A mower's blade motor sits in a round cup that moves up and down through the deck's floor to set the cutting height. The gap round the cup must be sealed against hose water and wet grass, over the whole travel. Heights are above the ground, all on one axis: the cup is 76 mm across and its foot moves between 58 and 103 mm. Round the hole in the deck hangs a collar, 88 mm across, from 128 up to 138 mm, on which a 4.8 mm cable tie can clamp. Under the cup's foot, outside a 69 mm ring, a shield leaves a 1.4 mm slot for clamping the lower end. The cup doesn't turn. We make 2,000 mowers a year.

A sliding seal would have to wipe a dirty, drafted plastic cup over 45 mm, so a folding sleeve does the job. EPDM stands weather and stays flexible, and pressing it in a mould lets it strip off its core.

Between the end sleeves the room varies from 17 to 62 mm. Four outward folds between 43 and 50.5 mm inner radius give about 77 mm of wall length, so the rubber is never pulled taut with the cup down. With the cup up, the eight flanks stack to 10 mm and fit the 17 mm left. Seven of them are about 1.3 mm thick. The lowest reaches further in and lies flatter, which leaves it only 0.7 mm thick at the cup and 0.9 mm at its fold, though it bends there with every change of height. Before the mould is cut, this flank's underside must come down by 0.6 mm, which makes it at least 1.2 mm thick; the stack then grows to 11 mm and still fits.

The ends are sleeves 1.8 mm thick. The upper one is 0.4 mm smaller than the collar and long enough for the tie. The lower one grips the cup and turns in under its foot as a flat lip. The lip is 1.8 mm thick in a 1.4 mm slot, so it is squeezed by a fifth and held all round.

CAD program (CadQuery, mm):

```python
"""Bellows."""

import cadquery as cq

CUT_Z = 50

CHASSIS_FLOOR = 138
COLLAR_D = 88
COLLAR_Z = 128
BLADE_T = 2
HUB_FOOT = CUT_Z + BLADE_T
CUP_Z = HUB_FOOT + 26
CUP_D = 76
RING_D = 69
LIP_R, LIP_Z = RING_D / 2 + 0.5, CUP_Z - 1.4


def bellows_line(out):
    """The bellows' wall from the cup's foot to the chassis's collar, out from its inside."""
    r0, r1, z0, z1 = CUP_D / 2 - 0.1, COLLAR_D / 2 - 0.2, CUP_Z + 7, COLLAR_Z - 1
    folds = [((50.5 if k % 2 else 43) + out * 1.3, z0 + (z1 - z0) * k / 8) for k in range(1, 8)]
    return [(r0 + out, CUP_Z), (r0 + out, z0), *folds, (r1 + out, z1), (r1 + out, CHASSIS_FLOOR - 3)]


bellows = (
    cq.Workplane("XZ")
    .polyline([*bellows_line(0), *bellows_line(1.8)[::-1]])
    .close()
    .revolve(360, (0, 0, 0), (0, 1, 0))
)

# clamped between cup and shield
lip = (
    cq.Workplane("XY", origin=(0, 0, LIP_Z))
    .circle(bellows_line(1.8)[0][0])
    .circle(LIP_R)
    .extrude(1.8)
)

result = bellows.union(lip)
```
